The upper end of a servo's third gear shaft needs a bearing in an aluminium cover. Measure z upward from the cover's underside; mm.
- Seat in the cover: 4.00 in diameter, up to z 2.8, with a recess 5.1 across and 0.3 deep at its mouth.
- Shaft: journal 2.47 in diameter, reaching z 2.65. Its shoulder, 5.2 across, stands at z -0.15, and a 0.4 radius joins the two.
- The shoulder needs 0.05 of end play against the bearing and must meet it on a flat face.
- Radial load 430 N at stall, a third of that in normal work; about 310 rpm at most.
- Greased once, at assembly.
- Yearly need: 5,000.

High load at low speed, with grease, suits a plain bush. I turn it from phosphor bronze.

The bore is 2.5 mm, 0.03 mm over the journal, and the bush is 2.8 mm long. Less the mouth and the journal's end chamfer, 2.15 mm carries load: 430 / (2.5 x 2.15) = 80 MPa at stall and about 27 MPa in normal work.

The outside is 4.02 mm, a 0.02 mm press in the seat, with a chamfer to lead it in. The press closes the bore by about 0.01 mm, which leaves 0.02 mm of running play, enough for a greased journal of this size. A flange, 5 mm across and 0.4 mm thick, stops the press at the right depth. It stands 0.1 mm out of its recess, which gives the shoulder its 0.05 mm of end play and keeps it off the aluminium.

The mouth is countersunk 0.4 mm, to 3.3 mm across. The journal's root radius ends at 3.27 mm, so the flat faces meet before the radius can wedge in the bore.

The part in build123d (millimetres):

```python
"""Head bush. z = 0 is the flange's face, which stands at z -0.1 in the brief's measure."""

from typing import NamedTuple
from build123d import *

lead_in = 0.2


class Bush(NamedTuple):
    bore: float
    length: float
    mouth: float

    @property
    def d(self):
        return self.bore + 2 * bush_wall

    @property
    def flange_d(self):
        return self.d + 2 * bush_flange_w


third_root_r = 0.4
head_bush = Bush(2.5, 2.8, third_root_r)
bush_wall = 0.75
bush_flange_w = 0.5
bush_flange_h = 0.4
press = 0.02
UP = (Align.CENTER, Align.CENTER, Align.MIN)


def rim(builder, z):
    """The outer edges of the flat faces at that height."""
    return [e for f in builder.faces().filter_by(Plane.XY) if abs(f.center().Z - z) < 1e-4 for e in f.outer_wire().edges()]


bush = head_bush

with BuildPart() as part:
    Cylinder(bush.flange_d / 2, bush_flange_h, align=UP)
    Cylinder((bush.d + press) / 2, bush.length, align=UP)
    chamfer(rim(part, bush.length), lead_in)
    with Locations(Plane.XY.reverse()):
        CounterSinkHole(bush.bore / 2, bush.bore / 2 + bush.mouth, bush.length, 90)

result = part.part
```
